Three of a robot's trays each rest on a pair of these, one on each pillar: 18,000 a year.

Use the pillar's face and the tray's underside as datums. Two M6 screws enter the pillar 19 below the tray, 22 either side of the bracket's middle, and bear on steel spacers flush with the face. The tray is held by M4 countersunk screws from above, 19 out from the face and 50 either side of the middle.

The worst case is a 10 kg load standing on the tray's front edge. It presses the front tray screw's place down with about 194 N and lifts the rear one with 144 N. Dishes stand on the tray below, so keep within 40 mm under the tray. It gets wet and is in view.

An angle is all this needs, and 18,000 a year suit a blanking and bending tool. I make it from 4 mm DC01, powder coated black because it's wet and visible.

It is 130 long, which leaves 15 beyond each tray screw. Both legs are 30, so it stays within the 40 allowed. The M4 holes are tapped straight into the top leg; 4 mm gives nearly six turns, and no nuts are needed underneath. The M6 holes are 6.6, so the tray can be levelled a little.

With 194 N at the front hole, 15 from the upright leg, and only 30 mm of length counted, the stress is 194 x 15/(30 x 4²/6) = 36 MPa. A 2 mm sheet would reach 165 and hold under three turns of thread. The free corners are rounded at 6 for hands.

The part in CadQuery (millimetres):

```python
"""Tray bracket."""

import cadquery as cq

SIDES = (-1, 1)  # both ways along the bracket from its middle
CLEAR = {3: 3.4, 4: 4.5, 5: 5.5, 6: 6.6, 8: 9}  # ISO 273 medium
INNER_X = 207
BRACKET_L, BRACKET_LEG, BRACKET_T, BRACKET_DROP, BRACKET_PITCH = 130, 30, 4, 19, 44
TRAY_SCREW_X = 188
TRAY_SCREW_PITCH = 100

BRACKET_HOLES = [(TRAY_SCREW_X - INNER_X, s * TRAY_SCREW_PITCH / 2) for s in SIDES]
BEND = 2 * BRACKET_T  # outer radius of the fold

bracket = (
    cq.Workplane("XZ")
    .moveTo(-BRACKET_LEG, 0)
    .lineTo(-BEND, 0)
    .tangentArcPoint((0, -BEND), relative=False)
    .lineTo(0, -BRACKET_LEG)
    .lineTo(-BRACKET_T, -BRACKET_LEG)
    .lineTo(-BRACKET_T, -BEND)
    .tangentArcPoint((-BEND, -BRACKET_T), relative=False)
    .lineTo(-BRACKET_LEG, -BRACKET_T)
    .close()
    .extrude(BRACKET_L / 2, both=True)
    .faces("<X or <Z")
    .edges("not |Y")
    .fillet(6)
)

tray_holes = cq.Workplane("XY").pushPoints(BRACKET_HOLES).circle(4 / 2).extrude(-BRACKET_T)
side_holes = (
    cq.Workplane("YZ")
    .pushPoints([(s * BRACKET_PITCH / 2, -BRACKET_DROP) for s in SIDES])
    .circle(CLEAR[6] / 2)
    .extrude(-BRACKET_T)
)

result = bracket.cut(tray_holes).cut(side_holes)
```
